A water-cooled bell jar for metal coating needs its cylindrical wall. Heights are from the wall's lower edge.

- Below, it joins a foot ring, 508 outside and 495 inside. Above, at 485, it meets a domed head, 508 outside with a 4 mm wall.
- A viewport tube, 114 outside, enters square to the wall at height 174.
- Inside is high vacuum, 5e-8 mbar or better; outside, the atmosphere.
- Lamps put 2 kW into the jar, over about 1 m². Upright water channels, 30 wide, lie outside every 22.5° and round the viewport, open toward the wall. Their water is at 34 °C at most.
- No outside surface may pass 60 °C.
- The jar, 570 N, hangs from a lug on one side, between heights 100 and 255; a guide lug is at 55.
- 25 a year.

Heat sets this wall's thickness, more than the vacuum does. Between two channels 70 mm of wall is bare, so heat has to flow up to 35 mm sideways through the steel. At 2000 W/m² and 15 W/m K, a 4 mm wall rises 2000 × 0.035² / (2 × 15 × 0.004) = 20 K above the channels, to about 54 °C. The water's film adds to that, to be tested. A 2 mm wall would rise 41 K and pass the limit of 60.

The atmosphere is a light load: 0.1 × 254 / 4 = 6 MPa round the wall. A thin wall under outside pressure buckles before it crushes, and this one would do so at 2.6 × 193000 × (4 / 508)^2.5 / (485 / 508 - 0.45 × √(4 / 508)) = 3.0 MPa, 30 times the atmosphere. Even 2 mm would hold to 0.5 MPa. The same 4 mm also matches the edge of the head for welding.

I use 304 stainless, which welds well, gives off little gas in vacuum and resists the water that touches it in the channels. The wall is rolled from sheet to 508 outside and 485 high, then seam welded.  The viewport's 114 opening is milled after rolling, so it is round and fits its tube closely for the weld.

The model, in build123d:

```python
"""Jar shell."""

from build123d import *

JAR_R = 254
JAR_WALL = 4
FOOT_RING_TOP = 45
SHELL_TOP = 530
VIEW_Z = 219
VIEW_TUBE_D = 114
X, Y, Z = Vector(1, 0, 0), Vector(0, 1, 0), Vector(0, 0, 1)
CUT = Mode.SUBTRACT
SKETCH_PLANES = {"x": (Plane.YZ, X), "y": (Plane.XZ, Y), "z": (Plane.XY, Z)}


def sketch_plane(axis, at):
    plane, way = SKETCH_PLANES[axis]
    return Plane(way * at, x_dir=plane.x_dir, z_dir=plane.z_dir)


def boss(d, start, end, at=((0, 0),), axis="z", mode=Mode.ADD):
    with BuildSketch(sketch_plane(axis, start)) as sketch:
        with Locations(*at):
            Circle(d / 2)
    extrude(sketch.sketch, end - start, dir=SKETCH_PLANES[axis][1], mode=mode)


def holes(d, start, end, at=((0, 0),), axis="z"):
    boss(d, start, end, at, axis, CUT)


def ring(outside, bore, start, end, axis="z"):
    boss(outside, start, end, axis=axis)
    holes(bore, start, end, axis=axis)


with BuildPart() as part:
    ring(2 * JAR_R, 2 * (JAR_R - JAR_WALL), 0, SHELL_TOP - FOOT_RING_TOP)
    holes(VIEW_TUBE_D, -JAR_R, 0, [(0, VIEW_Z - FOOT_RING_TOP)], "y")

result = part.part
```
